An orbital hydraulic motor gets its torque from a rotor that rolls round inside a fixed ring and must seal against all of the ring's lobes at once.

Requirements, in mm:
- The ring has five round lobes of radius 11, centred on a circle of radius 26.8, and roots at radius 21.3. It is 3.5 wide between two hard, flat plates.
- The rotor's centre circles at radius 2.5, four orbits for each turn of the rotor.
- A tilting coupling shaft engages its middle from the front: twelve crowned teeth, module 1, 25°, 2.1 thick on the 12 pitch circle, tips 14.6. It tilts 3.8° and needs 0.1 of backlash.
- It delivers 15 N m at most and turns at up to 1,950 rpm, under 100 bar continuously, in oil filtered to 25 microns.
- A mechanic must see its timing from the rear. A dot on the coupling's rear end marks a gap between two of its teeth, and the tip of a rotor lobe must line up with that gap.

Five ring lobes and four orbits a turn call for four rotor lobes. The outline is the path of the ring lobes' centres as seen from the rotor, offset inward by 11.015 mm. The extra 0.015 mm is the play a side. Tips come out at radius 18.3 and hollows at 13.3.

I use 16MnCr5, profile milled, with its spline broached. It grows slightly in the quench, so it is milled that much small and takes only a thin case. Its faces are ground to 3.48 mm, for 0.02 mm of side play, and it is paired with a ring by measurement.

The lobes' edges stay sharp, since a chamfer would leak from chamber to chamber. Only the spline's front mouth is chamfered, by 0.3 mm, to lead the coupling in. Between the spline's 15 mm roots and the hollows 5.8 mm of steel remains. A shallow dot on one lobe marks the timing.

CAD program (FreeCAD, mm):

```python
"""Rotor. Rolls round inside the ring, and seals against all five lobes. Its lobes have sharp edges, since a chamfer would leak."""

from math import acos, cos, degrees, radians, sin, tan
import FreeCAD as App
import Part
from FreeCAD import Vector

GEAR_W = 3.5
EDGE = 0.3  # at the spline's front mouth
DRILL_POINT = 118
ROTOR_LOBES = 4
RING_LOBES = ROTOR_LOBES + 1
ECCENTRICITY = 2.5
LOBE_CIRCLE_R, LOBE_R = 26.8, 11  # broad lobes keep their contact pressure to 1500 MPa at 100 bar
ROTOR_PLAY = 0.015  # a side
ROTOR_W = GEAR_W - 0.02
DOT_D, DOT_DEPTH = 1.6, 0.2  # timing dots
ROTOR_DOT_R = 10
INNER = dict(module=1, teeth=12, pressure_angle=25, thickness=2.1, minor_d=12.2, major_d=15)
BACKLASH = 0.1  # of the spline, whose teeth are 1 thick at their tips; the tilt takes up 0.04 of it


def polar(r, angle, z=0):
    return Vector(r * cos(radians(angle)), r * sin(radians(angle)), z)


def point_length(d, angle=DRILL_POINT):
    """Height of the cone that a drill leaves."""
    return d / 2 / tan(radians(angle / 2))


def drilled(d, depth, at, along):
    hole = Part.makeCylinder(d / 2, depth, at, along)
    point = Part.makeCone(d / 2, 0, point_length(d), at + along * depth, along)
    return hole.fuse(point)


def countersunk(d, edge=0):
    """A 90 degree cone, which chamfers a hole of diameter d by that edge."""
    return Part.makeCone(d / 2 + edge, 0, d / 2 + edge)


def base_radius(toothing):
    return toothing["module"] * toothing["teeth"] / 2 * cos(radians(toothing["pressure_angle"]))


def tooth_half_angle(r, toothing, backlash=0):
    """Half the angle that an involute tooth, widened by the backlash, covers at radius r."""
    alpha, at_r = radians(toothing["pressure_angle"]), acos(min(base_radius(toothing) / r, 1))
    on_pitch = (toothing["thickness"] + backlash) / (toothing["module"] * toothing["teeth"])
    return degrees(on_pitch + tan(alpha) - alpha - tan(at_r) + at_r)


def toothed_arcs(root_r, tip_r, backlash=0):
    """The coupling's toothing as arcs of three points, four to a tooth; a gap lies on +X."""
    flank = [(r, tooth_half_angle(r, INNER, backlash)) for r in (root_r, (root_r + tip_r) / 2, tip_r)]
    pitch, arcs = 360 / INNER["teeth"], []
    for middle in ((k + 0.5) * pitch for k in range(INNER["teeth"])):
        rise = [polar(r, middle - a) for r, a in flank]
        fall = [polar(r, middle + a) for r, a in reversed(flank)]
        root = [polar(root_r, middle + a) for a in (flank[0][1], pitch / 2, pitch - flank[0][1])]
        arcs += [rise, [rise[-1], polar(tip_r, middle), fall[0]], fall, root]
    return arcs


def arc_outline(arcs):
    return Part.Face(Part.Wire([Part.Arc(*points).toShape() for points in arcs]))


def inner_spline():
    return arc_outline(toothed_arcs(INNER["minor_d"] / 2, INNER["major_d"] / 2, BACKLASH))


def rotor_point(t):
    """The trochoid that the lobes' centres trace on the rotor, offset by a lobe's radius; a tip lies on +X."""
    slow, fast = polar(LOBE_CIRCLE_R, t), polar(ECCENTRICITY, RING_LOBES * t)
    way = slow + fast * RING_LOBES
    way.normalize()
    return slow + fast - way * (LOBE_R + ROTOR_PLAY)


outline = Part.BSplineCurve()
outline.interpolate(Points=[rotor_point(t) for t in range(0, 360, 3)], PeriodicFlag=True)

rotor = Part.Face(Part.Wire([outline.toShape()])).extrude(Vector(0, 0, ROTOR_W))
rotor = rotor.cut(inner_spline().extrude(Vector(0, 0, ROTOR_W)))
rotor = rotor.cut(countersunk(INNER["minor_d"], EDGE))
rotor = rotor.cut(drilled(DOT_D, DOT_DEPTH, Vector(ROTOR_DOT_R, 0, ROTOR_W), Vector(0, 0, -1)))

result = rotor
Part.show(result)
```
